A flat water bottle lies along the left side of a bench machine, and two of these carry it at different heights. Measure x outward from the side plate's outer face and z up from the bottle's seat.

The bottle is 46 mm wide, from x = 4 to x = 50, and has a flat at least 36 mm long to sit on at each place. It is lifted straight up to refill and dropped back in by a hurried packer, so it mustn't slide off sideways.

For each place the plate has two upright slots for M4, at z = 12 and z = 28. They allow 2 mm up or down, which sets the water level. Full, the bottle weighs about 1.4 kg; allow a 100 N push on one bracket. It gets wet. That makes 4,000 a year.

A U of folded strip does the whole job: one leg against the plate, a seat under the bottle and an outer leg to keep it in. I use 2.5 mm S355, laser cut, folded and powder coated against the water.

The push acts 27 mm from the plate, so the bend there sees 100 × 27 = 2.7 N m. A strip 24 mm wide has a section modulus of 25 mm³, which gives about 108 MPa, well under the steel's yield. At 24 mm it also sits inside the bottle's 36 mm flat.

There is 48.5 mm between the legs for a 46 mm bottle, enough to drop it in without looking. Both legs stand 36 mm high, and their upper corners are rounded for the hand.

The inner leg has two 4 mm holes, at 12 and 28 mm, for clinched M4 studs. Their heads stay almost flush, so they don't catch the bottle.

The part in FreeCAD (millimetres):

```python
"""Bottle bracket. x = 0 is the side plate's outer face and outward is -x here; z = 0 is the bottle's seat."""

import FreeCAD as App
import Part
from FreeCAD import Vector

SIDE = 2.5
HALF = 77.5
OUT = HALF + SIDE
BOTTLE_X = -107
BOTTLE_W = 46
BRACKET_STUDS = (12, 28)

# the middle of the sheet in the two arms
x0, x1 = -SIDE / 2, OUT + BOTTLE_X - BOTTLE_W / 2 - 1 - SIDE / 2


def fold_edges(box):
    """The bottom edges along y."""
    bottom = box.BoundBox.ZMin
    return [e for e in box.Edges if e.BoundBox.ZMax < bottom + 0.1 and e.BoundBox.YLength > 1]


# the room between the arms; the inside radius of the folds is the sheet's thickness
inside = Part.makeBox(x0 - x1 - SIDE, 24, 36, Vector(x1 + SIDE / 2, -12, 0))
inside = inside.makeFillet(SIDE, fold_edges(inside))

studs = [
    Part.makeCylinder(4 / 2, SIDE, Vector(0, 0, z), Vector(-1, 0, 0))
    for z in BRACKET_STUDS
]

bracket = Part.makeBox(x0 - x1 + SIDE, 24, 36 + SIDE, Vector(x1 - SIDE / 2, -12, -SIDE))
bracket = bracket.makeFillet(2 * SIDE, fold_edges(bracket))
bracket = bracket.cut(inside)

# the top corners of both arms
corners = [e for e in bracket.Edges if e.BoundBox.ZMin > 36 - 0.1 and e.BoundBox.YLength < 1]
result = bracket.makeFillet(4, corners).cut(studs)

Part.show(result)
```
